Shaft for the driven rotor of a vacuum pump. Positions in mm from mid-housing, minus toward the gears.
- Iron rotor, -190.7 to 190.2. Its bore is 43 H6 from -186.2 to 128, then 42 H6. At the gear end is a recess 47.5 across and 4.5 deep. The rotor must never slip or shift.
- Seal sleeves, bore 40.05, outside 50: -191.2 to -236.2 and 190.2 to 235.2, with shims from there to the bearings.
- Ball bearing, bore 40: -236.5 to -266.7. Lock nut M40 x 1.5: -278.7 to -292.7.
- Roller bearing, bore 40: 236.5 to 254.5. Lock nut M40 x 1.5: 288.5 to 302.5.
- Timing gear, bore 35: -300 to -336, clamped by friction.
- Torque 18 N m, 45 N m at starting; 1 kN across the rotor; 2,930 rpm.
- 5 to 135 °C.
- 400 a year.

The rotor must hold its angle for good, so I shrink it on. The shaft enters from the gear end. Its leading seat is 42.05 mm and passes freely through the 43 mm bore; the trailing seat is 43.05 mm. Each grips only over its last 57 mm or so. Between them the shaft is relieved to 41 mm. A collar of 47 x 5 mm lands in the rotor's recess and sets the position.

Beyond the seats come 40 mm k6 journals, then M40 x 1.5 threads with relief grooves. The gear end finishes in a plain 34.975 mm seat out to -340, the other end stops at 309. The shaft is 649 mm long.

Strength is no issue: starting torque gives 16 × 45,000 / (π × 35³) = 5 MPa at the gear seat. Bearings and stiffness set the diameters. I turn it from 42CrMo4 bar, half at a time, and grind the seats between centres so that they share one axis.

CAD program (build123d, mm):

```python
"""Driven shaft."""

from functools import cache
from build123d import *

LEAD_IN = 1
PRESS = 0.05
BEARING_FIT = 0.015  # k6
SLIP = 0.05  # clearance on a diameter
HOUSING_END = 191
PLATE_T = 76
PLATE_END = HOUSING_END + PLATE_T
GEAR_END_GAP = 0.3
ROTOR_AT = GEAR_END_GAP - HOUSING_END
JOURNAL = 40
BEARING_OD = 80
BALL_BEARING_W = 30.2
ROLLER_BEARING_W = 18
RACE_SHIM = (70, BEARING_OD - 2 * SLIP, 0.3)  # chosen so that the retainer grips the outer ring
BEARING_SEAT = PLATE_T - BALL_BEARING_W - RACE_SHIM[2]
BEARING_AT = HOUSING_END + BEARING_SEAT
INNER_SPACER_L, NUT_SPACER_L = 34, 12
ROTOR_SEAT, COLLAR_SEAT, ROTOR_SEAT_AT, ROTOR_SEAT_END, SHAFT_WAIST = 42, 43, 129, 189, 41
SHAFT_COLLAR_D = 47
SHAFT_COLLAR_W = 5
COLLAR_SUNK = 4.5
SHAFT_COLLAR_AT = -ROTOR_AT - COLLAR_SUNK
SHAFT_COLLAR_END = SHAFT_COLLAR_AT + SHAFT_COLLAR_W
THREAD_RELIEF, THREAD_RELIEF_W, RELIEF_R, SHOULDER_R, JOURNAL_LEAD = 37.7, 3, 1, 0.5, 3
GEAR_THREAD_AT, SLINGER_AT = PLATE_END + NUT_SPACER_L - 1, BEARING_AT + ROLLER_BEARING_W + INNER_SPACER_L
DRIVE_THREAD_AT = SLINGER_AT - 1
GEAR_SEAT = 35
GEAR_AT = 300
DRIVEN_GEAR_END = 340
SEAL_AT = 309


def outline(*corners):
    """A sketch through corners (u, v) or (u, v, radius)."""
    points = [c[:2] for c in corners]
    if sum(a[0] * b[1] - a[1] * b[0] for a, b in zip(points, points[1:] + points[:1])) < 0:
        points.reverse()
    with BuildSketch() as sketch:
        Polygon(*points, align=None)
        for u, v, radius in (c for c in corners if len(c) == 3):
            fillet(sketch.vertices().sort_by_distance((u, v, 0))[0], radius)
    return sketch.sketch


def turned(*corners):
    """A solid about z from corners (r, z)."""
    with BuildPart() as solid:
        revolve(Plane.XZ * outline(*corners), Axis.Z)
    return solid.part


def rotor_seats(stock=0):
    """Corners from the waist out to the journal: with the collar at the gear end, and with a lead-in at the drive end."""
    wide, narrow, fit = ((d + over) / 2 + stock for d, over in ((COLLAR_SEAT, PRESS), (ROTOR_SEAT, PRESS), (JOURNAL, BEARING_FIT)))
    waist, near, far = (SHAFT_WAIST / 2, ROTOR_SEAT_AT - 3 * LEAD_IN), SHAFT_COLLAR_AT - stock, SHAFT_COLLAR_END + stock
    return ([waist, (wide, ROTOR_SEAT_AT), (wide, near, SHOULDER_R), (SHAFT_COLLAR_D / 2, near), (SHAFT_COLLAR_D / 2, far), (fit, far, SHOULDER_R)],
            [waist, (narrow, ROTOR_SEAT_AT), (narrow, ROTOR_SEAT_END - 3 * LEAD_IN), (fit, ROTOR_SEAT_END)])


def shaft_thread(thread_at, shoulder):
    """Corners outward: the journal's lead-in, the relief and the M40 x 1.5 thread."""
    journal, relief, relief_at = JOURNAL / 2, THREAD_RELIEF / 2, thread_at - THREAD_RELIEF_W
    return [((JOURNAL + BEARING_FIT) / 2, relief_at - JOURNAL_LEAD), (relief, relief_at, RELIEF_R), (relief, thread_at, RELIEF_R), (journal, thread_at),
            (journal, shoulder - LEAD_IN), (journal - LEAD_IN, shoulder)]


def shaft_step(d, start, end, lead=LEAD_IN):
    return [(d / 2, start, SHOULDER_R), (d / 2, end - lead), (d / 2 - LEAD_IN, end)]


def shaft_blank(gear_end, drive_steps):
    gear_side = rotor_seats()[0] + shaft_thread(GEAR_THREAD_AT, GEAR_AT) + shaft_step(GEAR_SEAT - SLIP / 2, GEAR_AT, gear_end)
    drive_side = rotor_seats()[1] + shaft_thread(DRIVE_THREAD_AT, SEAL_AT)
    for d, end, lead in drive_steps:
        drive_side += shaft_step(d, drive_side[-1][1], end, lead)
    return turned((0, -gear_end), *[(r, -z, *radius) for r, z, *radius in gear_side[::-1]], *drive_side, (0, drive_side[-1][1]))


@cache
def make_driven_shaft():
    with BuildPart() as shaft:
        add(shaft_blank(DRIVEN_GEAR_END, []))
    return shaft.part


result = make_driven_shaft()
```
